This pinion drives the first gear wheel of a robot axis and also holds the arm when the motor is braked.
- Wheel: needs ten teeth, normal module 1.25, 20° left-hand helix, profile shift +0.5, over 19 mm from the shaft's end face.
- Shaft: end bore of 11 mm to a depth of 16.5, then 10 mm to 30.5, then 9 mm to 39.5; its mouth is a 60° centre, 13 mm wide.
- A bearing sits on the shaft 14 to 26 mm from its end; past its first millimetre, that seat must not swell.
- Load: 9 N m both ways, 1,500 N on the teeth including 490 N of thrust.
- Runs in gear oil.
- Gear flanks cannot be ground at this maker.
- 1,200 a year.

The root circle is only 11.4 mm across, so the pinion cannot have a bore; it gets a shank instead. At 11.03 mm the shank lies below the root, the hob runs out over it, and it presses into the bore with 0.03 mm of grip.

A second hold matters because the arm hangs on this joint. The last 8 mm are knurled to 9.08 mm and cut their own splines in the 9 mm bore. A plain stem, free in the 10 mm bore, puts them 30 to 38 mm deep, past the bearing.

Full-height teeth would end in tips 0.3 mm wide, too thin to harden. I cut the outside to 16.2 mm, which leaves about 1 mm.

Behind the teeth a 10.8 mm neck with a 1 mm radius sees 1,500 N × 11 mm / 124 mm³, about 130 MPa. 16MnCr5 is case-hardened after hobbing. Shank and tips are ground; the flanks are not.

The part in FreeCAD (millimetres):

```python
"""Pinion."""

import math
import FreeCAD as App
import Part
from FreeCAD import Vector

LEAD_IN = 0.5
MODULE, PINION_TEETH, HELIX, PINION_SHIFT, BACKLASH = 1.25, 10, -20, 0.5, 0.08
PINION_D = 16.2
PINION_L = 19
SHANK_D = 11
SHANK_L = 16
SHANK_GRIP = 0.03
SHANK_MOUTH = 13
NECK_D, NECK_R = 10.8, 1  # round, hardened relief: 1500 N on the teeth bend it with 130 MPa, about 220 with its notch
KNURL_D, KNURL_L, KNURL_BITE = 9, 8, 0.08  # the shank's straight-knurled tip cuts its own splines in the shaft
STEM_L = 14
PINION_SUNK = SHANK_L + STEM_L + KNURL_L


def tan(angle):
    return math.tan(math.radians(angle))


def polar(radius, angle):
    return Vector(radius * math.cos(math.radians(angle)), radius * math.sin(math.radians(angle)), 0)


def half_section(corners):
    """The section of a round piece, for revolve. Corners are (diameter, z) or (diameter, z, corner radius)."""
    points = [Vector(c[0] / 2, 0, c[1]) for c in corners]
    ends, arcs = [], []
    for k, (corner, point) in enumerate(zip(corners, points)):
        if len(corner) == 2:
            ends.append((point, point))
            continue
        radius = corner[2]
        back = (points[k - 1] - point).normalize()
        ahead = (points[(k + 1) % len(points)] - point).normalize()
        half = back.getAngle(ahead) / 2
        start = point + back * (radius / math.tan(half))
        end = point + ahead * (radius / math.tan(half))
        middle = point + (back + ahead).normalize() * (radius / math.sin(half) - radius)
        ends.append((start, end))
        arcs.append((k, Part.Arc(start, middle, end).toShape()))
    arcs = dict(arcs)
    edges = []
    for k in range(len(points)):
        if k in arcs:
            edges.append(arcs[k])
        edges.append(Part.makeLine(ends[k][1], ends[(k + 1) % len(points)][0]))
    return Part.Face(Part.Wire(edges))


def tooth_points(teeth, helix, thinning, root, tip, count=5, shift=0):
    """One flank of a 20 degree involute tooth about +x, from root to tip radius, as (radius, half angle)."""
    pitch = MODULE * teeth / 2 / math.cos(math.radians(helix))
    pressure = math.atan(tan(20) / math.cos(math.radians(helix)))
    base = pitch * math.cos(pressure)
    involute = lambda a: math.tan(a) - a
    half = lambda r: math.degrees((math.pi / 2 + 2 * shift * tan(20)) / teeth - thinning / 2 / pitch + involute(pressure) - involute(math.acos(min(base / r, 1))))
    start = max(base, root)
    return [(r, half(r)) for r in (start + (tip - start) * (k / (count - 1)) ** 1.5 for k in range(count))]


def gear_outline(teeth, helix, root_fillet, shift=0):
    """The transverse section of a hobbed wheel, with a tooth gap on +x."""
    pitch = MODULE * teeth / 2 / math.cos(math.radians(helix))
    root, tip, step = pitch + (shift - 1.25) * MODULE, pitch + (shift + 1) * MODULE, 360 / teeth
    flank = tooth_points(teeth, helix, BACKLASH, root + root_fillet, tip, shift=shift)
    foot = (root + root_fillet, flank[0][1])
    flank = [foot, *flank] if flank[0][0] > foot[0] + 0.01 else flank
    edges = []
    for k in range(teeth):
        middle = (k + 0.5) * step
        rising, falling = ([polar(r, middle + side * a) for r, a in flank] for side in (-1, 1))
        up, down = Part.BSplineCurve(), Part.BSplineCurve()
        up.interpolate(rising)
        down.interpolate(falling[::-1])
        edges += [
            up.toShape(),
            Part.Arc(rising[-1], polar(tip, middle), falling[-1]).toShape(),
            down.toShape(),
            Part.Arc(falling[0], polar(root, middle + step / 2), polar(foot[0], middle + step - foot[1])).toShape(),
        ]
    return Part.Wire(edges)


def twisted(outline, length, lead):
    """A solid with the outline's section, turning once per lead about +z; a negative lead is left-handed."""
    sweep = Part.BRepOffsetAPI.MakePipeShell(Part.Wire([Part.makeLine(Vector(0, 0, 0), Vector(0, 0, length))]))
    sweep.setAuxiliarySpine(Part.makeHelix(abs(lead), length, 1, 0, lead < 0), True, 0)
    sweep.add(outline)
    sweep.build()
    sweep.makeSolid()
    return sweep.shape()


def shank_corners(shank):
    """Corners of the pinion from its knurled tip to the start of its press seat."""
    knurl, tip = KNURL_D + KNURL_BITE, -PINION_SUNK
    return [(knurl - 1, tip), (knurl, tip + 1), (knurl, -SHANK_L), (SHANK_D - 0.5, -SHANK_L), (shank, 1 - SHANK_L)]


def make_pinion():
    lead = math.pi * MODULE * PINION_TEETH / math.sin(math.radians(HELIX))
    shank, c = SHANK_D + SHANK_GRIP, 2 * LEAD_IN
    gear = twisted(gear_outline(PINION_TEETH, HELIX, 0.5, PINION_SHIFT), PINION_L + NECK_R, lead)
    gear.Placement = App.Placement(Vector(0, 0, -NECK_R), App.Rotation(Vector(0, 0, 1), -360 * NECK_R / lead))
    stem = Part.makeCylinder(SHANK_MOUTH / 2, PINION_SUNK, Vector(0, 0, -NECK_R - PINION_SUNK))
    turned = half_section([(0, -PINION_SUNK), *shank_corners(shank), (shank, -2 * NECK_R), (NECK_D, -1.5 * NECK_R), (NECK_D, 0, NECK_R), (PINION_D - c, 0), (PINION_D, LEAD_IN),
                           (PINION_D, PINION_L - LEAD_IN), (PINION_D - c, PINION_L), (0, PINION_L)]).revolve(Vector(0, 0, 0), Vector(0, 0, 1), 360)
    return gear.fuse(stem).common(turned).removeSplitter()


result = make_pinion()
Part.show(result)
```
